- Upright of a U-shaped cradle that hangs a camera deck from a carriage beam.
- Datum: the foot, on the face toward the track.
- From 0 to 40 mm up, that face meets the end of a 40 mm square aluminium cross tube and must form a rigid corner with it.
- An M8 screw at 174.7 mm holds the beam, through a shim 30 mm square.
- Another M8 screw, at 131.5 mm, holds a keeper block against the same face.
- Both screws go in from the outside and take 15 N m.
- Emergency stop: 1,100 N along the post, acting 93 mm from its centreline on the track's side, and 350 N along the track at the beam's screw.
- 24 a year, for indoor use.

A rigid corner with an aluminium tube suggests welding, so I use the same stock: 40 × 40 × 4 mm tube in 6061-T6. Just above the cross tube the emergency load bends it with 350 N × 135 mm = 47 N m along the track and 1,100 N × 93 mm = 102 N m across it. The section modulus is 6,300 mm³ each way, which gives 24 MPa at the corner, low even for metal softened by the weld.

It is sawn to 190 mm, so that the whole 30 mm shim has tube behind it.

The screws are the real problem, since 15 N m would pull the hollow tube's walls together. Each hole is therefore 9 mm in the wall toward the track and 13 mm in the outer wall. A sleeve passes the larger hole and stands on the inside of the far wall, so the screw clamps that wall alone. The post is tumbled before welding to take off the saw's burrs.

The part in build123d (millimetres):

```python
"""Post. x runs up from its foot; +z faces the track. The origin is on the tube's centreline, so the face toward the track is at z = 20."""

from build123d import *

CLEAR = {3: 3.4, 4: 4.5, 5: 5.5, 6: 6.6, 8: 9, 10: 11}
RAIL_TOP = 883
PROFILE = 45
RAIL_Z = RAIL_TOP - PROFILE / 2
WHEEL_D = 70
TYRE_SQUEEZE = 0.3
BEAM_Z = RAIL_TOP + WHEEL_D / 2 - TYRE_SQUEEZE
TUBE = 40
TUBE_WALL = 4
CRADLE_Z = RAIL_TOP - 140
POST_H = 190
SLEEVE_HOLE = 13
KEEPER_H = 20
SHOE_T = 8
KEEPER_Z = RAIL_Z + (SHOE_T + KEEPER_H) / 2
DOWN = (Align.CENTER, Align.CENTER, Align.MAX)
Z = Vector(0, 0, 1)


def at(point, way=Z, across=None):
    """A place whose z axis points along way."""
    return Location(Plane(origin=point, z_dir=way, x_dir=across))


def holes(d, depth, points, way=Z):
    """Holes sunk into a face that looks along way."""
    with Locations(*[at(p, way) for p in points]):
        Cylinder(d / 2, depth, align=DOWN, mode=Mode.SUBTRACT)


def square_tube():
    with BuildSketch(Plane.YZ) as sketch:
        Rectangle(TUBE, TUBE)
        Rectangle(TUBE - 2 * TUBE_WALL, TUBE - 2 * TUBE_WALL, mode=Mode.SUBTRACT)
    return sketch.sketch


with BuildPart() as part:
    extrude(square_tube(), POST_H)
    holes(CLEAR[8], TUBE, [(z - CRADLE_Z, 0, TUBE / 2) for z in (BEAM_Z, KEEPER_Z)])
    holes(SLEEVE_HOLE, TUBE_WALL, [(z - CRADLE_Z, 0, -TUBE / 2) for z in (BEAM_Z, KEEPER_Z)], -Z)

result = part.part
```
